- This pin is the roll axis of a robot's ankle or waist joint, and turns up to 25° to each side.
- Datum: the middle of the joint.
- Centre block: 37.9 mm long, bored 7.95 mm; the pin must stay fast in it. On the way it passes an 8.2 mm hole through a second pin.
- Outside the block, a lug on each side begins 20 mm from the middle. The front one ends at 28 mm; the rear one is solid behind its bore, which ends blind at 28.6 mm. Each holds a PTFE-lined bush of 8.04 mm bore, 8 mm deep in the lug, in which the pin turns; the bush's 1 mm flange lies toward the block.
- It goes in from the front, after the lugs are in place. Its head stays 0.2 mm off the front lug, which turns beside it.
- Load: 8 kN across the pin at peak, shared by the two lugs.
- 150 a year.

One diameter does both jobs. Ground to 7.98 mm, the pin presses into the block with 0.03 mm and runs in the bushes with 0.06 mm, so there is no step to weaken it and only one surface to grind.

The load bends it just outside the block. Each lug takes 4 kN, centred 5 mm from the block's end: 20 N m on an 8 mm round is about 400 MPa. That calls for 42CrMo4 rather than a plain steel. Pressure in the bushes is 4,000 / (8 × 8) = 62 MPa.

It is turned, ground and blackened. The shank is 56 mm long, from 28.2 mm in front of the middle to 27.8 mm behind it, 0.8 mm short of the blind bore's floor. An 11 mm head, 1.5 mm thick, tells the fitter when to stop pressing: with a 0.2 mm feeler gauge still between head and lug, for a head driven home would pinch the lug against the block. A 0.8 mm chamfer at the other end finds the bores.

The part in build123d (millimetres):

```python
"""Roll pin. Ground to f7 for its bushes. Its head stands on z = 0, 28.2 mm in front of the joint's middle; the shank runs to -z, toward the rear."""

import math
from build123d import *

SLIDE = 0.02
LUG_Y = 20
ROLL_PIN = 8
LUG = 8
ADD = Mode.ADD


def sin(degrees):
    return math.sin(math.radians(degrees))


def cos(degrees):
    return math.cos(math.radians(degrees))


def outline(points):
    """A sketch from corners (u, v) or (u, v, radius)."""
    path = []
    for k, p in enumerate(points):
        here, radius = Vector(*p[:2]), p[2] if len(p) > 2 else 0
        back, on = ((Vector(*points[j % len(points)][:2]) - here).normalized() for j in (k - 1, k + 1))
        half = back.get_angle(on) / 2
        reach = radius * cos(half) / sin(half)
        path.append((here + back * reach, here + (back + on).normalized() * (radius / sin(half) - radius), here + on * reach) if radius else (here,))
    return sketch_along(path)


def sketch_along(path):
    edges = []
    for k, part in enumerate(path):
        if len(part) == 3:
            edges.append(Edge.make_three_point_arc(*part))
        if (part[-1] - (following := path[(k + 1) % len(path)][0])).length > 1e-6:
            edges.append(Edge.make_line(part[-1], following))
    return Face(Wire(edges))


def turned(profile, mode=ADD, at=Location()):
    """Revolves corners (radius, z) about Z."""
    revolve(at * (Plane.XZ * outline(profile)), Axis(at.position, Plane(at).z_dir), mode=mode)


r, length = (ROLL_PIN - SLIDE) / 2, 2 * (LUG_Y + LUG)
with BuildPart() as pin:
    turned([(0, 1.5), (5.5, 1.5), (5.5, 0), (r, 0), (r, 0.8 - length), (r - 0.8, -length), (0, -length)])

result = pin.part
```
